- Cushions a powered joint at the end of its range. Each joint has two; 8 a year in all.
- Datum: the joint's axis, and the floor of a ring-shaped track.
- Track: radius 49.6 to 58.2, 5.5 mm deep. The drive's body, Ø98, closes it inside. A flange passes 6.5 mm above the floor.
- At each end the track has a round pocket of radius 2.8, centred at radius 57.3 and 2.8 mm from the end's face. The track's outer corners are rounded to 2.8 too.
- A steel block, radius 49.6 to 58, runs from 0.5 to 6.5 mm above the floor. At the end of the range its face is 51° from the track's end. It may touch the buffer 1° later.
- Blow from full speed, up to the gear's momentary 280 N m.
- Must stay in place when the block leaves.

The blow has to be spread over as much travel as the track allows, so the buffer fills the full 50°. At 280 N m the block pushes with 280 / 0.0538 = 5.2 kN on 8.4 × 5.5 mm, which is 113 MPa. Acetal's stiffness of about 2,800 MPa would make that 4% of the arc, or 2°, but it holds only for small loads. Pressed slowly, acetal reaches 110 to 125 MPa at about 10%, so the give is nearer 5°, and part of it stays. Half the length would give half of that. With the 1° before it touches, the joint stops about 6° past its range.

113 MPa is about what acetal bears in compression. The track encloses the piece, but this blow must be tested.

A round ear at one end sits in the track's pocket and keeps the buffer there. Outside and ear have 0.2 mm of play. At 6 mm thick it stays 0.5 mm under the moving flange.

It is flat, so it is cut from sheet by laser, and turned over it fits the other end.

The model, in build123d:

```python
"""Stop buffer."""

import math
from build123d import *

RING_BORE_R = 49.6
STOP_R = 58.2
STOP_T = 6
BUFFER_ARC, BUFFER_EAR, STOP_PLAY = 50, (57.3, 2.8), 0.2  # a buffer gives about 5 degrees, and is meant to hold the blow from full speed to the gear's 280 N m


def polar(radius, degrees):
    return radius * math.cos(math.radians(degrees)), radius * math.sin(math.radians(degrees))


def disc(radius, at=(0, 0)):
    return Face(Wire.make_circle(radius)).moved(Location((*at, 0)))


def sector(radius, start, end, corner=0):
    face = Face(Wire([Edge.make_line((0, 0), polar(radius, start)), Edge.make_three_point_arc(*(polar(radius, a) for a in (start, (start + end) / 2, end))), Edge.make_line(polar(radius, end), (0, 0))]))
    return face.fillet_2d(corner, face.vertices().sort_by_distance((0, 0, 0))[1:]) if corner else face


def buffer_ear(end, sense, play=0.0):
    """At the end of a track; sense: 1 if the track runs on from there toward larger angles."""
    reach, radius = BUFFER_EAR
    return disc(radius - play, polar(reach, end + sense * math.degrees(math.asin(radius / reach))))


with BuildPart() as buffer:
    with BuildSketch():
        add(sector(STOP_R - STOP_PLAY, 0, BUFFER_ARC, BUFFER_EAR[1]) + sector(STOP_R - STOP_PLAY, BUFFER_ARC / 2, BUFFER_ARC))
        add(buffer_ear(0, 1, STOP_PLAY))
        Circle(RING_BORE_R, mode=Mode.SUBTRACT)
    extrude(amount=STOP_T)

result = buffer.part
```
